Design the cover that closes one side of a water turbine's casing at 16 bar. From the turbine's middle plane, the casing's joint face lies at 72 mm; it is 272 mm across, with a 228 mm bore and sixteen M8 threads on a 250 mm circle. The cover holds the fixed ring of a shaft seal, 40 mm across and 7 mm thick, with its running face at 56 mm. The 25 mm shaft passes through. From outside comes a 64 mm bearing carrier, ending at 69 mm and held by four M6 screws on a 92 mm circle; water that leaks past the seal must be caught before it, and runs out through a 3 mm hole in the carrier, 28 mm below the shaft's axis. The runner's vanes, between radii of 50 and 100 mm, reach out to 56 mm. Both sides use the same cover, so 40 a year.

The pressure pushes with π/4 × 228² × 1.6 = 65 kN, or 4.1 kN on each M8 screw. The cover is turned from a sawn disc of 6061-T6, which resists the water, keeps the weight down and needs no pattern.

Its flange is 11 mm thick. An 8 mm spigot enters the casing's bore and carries an O-ring in a groove, so the seal doesn't depend on how hard the joint face is clamped. The disc is 19 mm thick between spigot and boss. Its wet face stays 8 mm clear of the vanes.

Only a 76 mm boss, inside the vanes' inner radius, reaches in to 56 mm, where it seats the seal ring. Behind the ring a 3 mm wall with a 28 mm hole lets the shaft through. Between that wall and the bearing carrier lies a 3 mm room that catches leaks, and the carrier's hole drains it. The M6 threads are blind and end 2 mm short of the water side.

The part in OpenSCAD (millimetres):

```openscad
// Casing cover.
// Its boss holds the seat of a mechanical seal; behind that lies a room that drains through the bearing carrier.

$fn = 96;
eps = 0.01;

LEAD = 0.5;  // lead-in chamfer
M6_PITCH = 1.0;
M8_CLEAR = 9.0;
CASING_R = 136;
CASING_HALF = 72;
CASING_BORE = 228;
COVER_T = 11;
COVER_PILOT = 8;
COVER_PCD = 250;
COVER_SCREWS = 16;
COVER_X = CASING_HALF + COVER_T;
CARTRIDGE_D = 64;
CARTRIDGE_PCD = 92;
SEAL_FACE = 56;
SEAL_SEAT = [40, 7];  // diameter, depth
SEAL_BOSS = 76;
LEAK_ROOM = 66;
RUNNER_BORE = 25;

// The point on the way from p to q where the chamfer p[2] ends.
function chamfer_end(p, q) =
    let (a = [p[0], p[1]], b = [q[0], q[1]])
    a + (b - a) * p[2] / norm(b - a);

// A third number chamfers that corner.
function chamfered(points) =
    let (n = len(points))
    [for (i = [0 : n - 1])
        let (p = points[i], before = points[(i + n - 1) % n], after = points[(i + 1) % n])
        each len(p) > 2 ? [chamfer_end(p, before), chamfer_end(p, after)] : [p]];

// (r, z) points of a radial groove in a spigot of radius r, rising from z: about 20 % squeeze.
function o_ring_groove(r, z, cord) =
    let (floor_r = r - 0.8 * cord)
    [[r, z], [floor_r, z], [floor_r, z + 1.4 * cord], [r, z + 1.4 * cord]];

// Revolves (r, z) points about Z.
module turned(points) {
    rotate_extrude($fn = 360)
        polygon(chamfered(points));
}

module ring_of(pcd, count, start = 0) {
    for (k = [0 : count - 1])
        rotate([0, 0, start + k * 360 / count])
            translate([pcd / 2, 0, 0])
                children();
}

// A through hole from z = 0 down.
module drilled(d, depth) {
    translate([0, 0, -depth - eps])
        cylinder(d = d, h = depth + 2 * eps);
}

// Blind thread: the tap drill goes two pitches deeper and ends in its point.
module tapped(d, depth, pitch) {
    core = d - pitch;
    drill = depth + 2 * pitch;
    rotate_extrude()
        polygon([
            [0, eps],
            [d / 2, eps],
            [d / 2, -depth],
            [core / 2, -depth],
            [core / 2, -drill],
            [0, -drill - core / 2 / tan(59)]
        ]);
}

module casing_cover() {
    pilot = CASING_BORE / 2 - 0.05;
    z0 = CASING_HALF - COVER_PILOT;
    seat = SEAL_SEAT[0] / 2;
    seat_floor = SEAL_FACE + SEAL_SEAT[1];
    throat = RUNNER_BORE / 2 + 1.5;

    difference() {
        turned([
            [seat, SEAL_FACE, 1],  // H8 seat, EN 12756
            [SEAL_BOSS / 2, SEAL_FACE, 1],
            [SEAL_BOSS / 2, z0],
            [pilot, z0, 1],
            each o_ring_groove(pilot, z0 + 2.5, 2.5),
            [pilot, CASING_HALF],
            [CASING_R, CASING_HALF, LEAD],
            [CASING_R, COVER_X, 2],
            [CARTRIDGE_D / 2, COVER_X, 1],
            [CARTRIDGE_D / 2, LEAK_ROOM],
            [throat, LEAK_ROOM],
            [throat, seat_floor],
            [seat, seat_floor]
        ]);
        translate([0, 0, COVER_X]) {
            ring_of(COVER_PCD, COVER_SCREWS)
                drilled(M8_CLEAR, COVER_T);
            ring_of(CARTRIDGE_PCD, 4, 45)
                tapped(6, 13.5, M6_PITCH);
        }
    }
}

casing_cover();
```
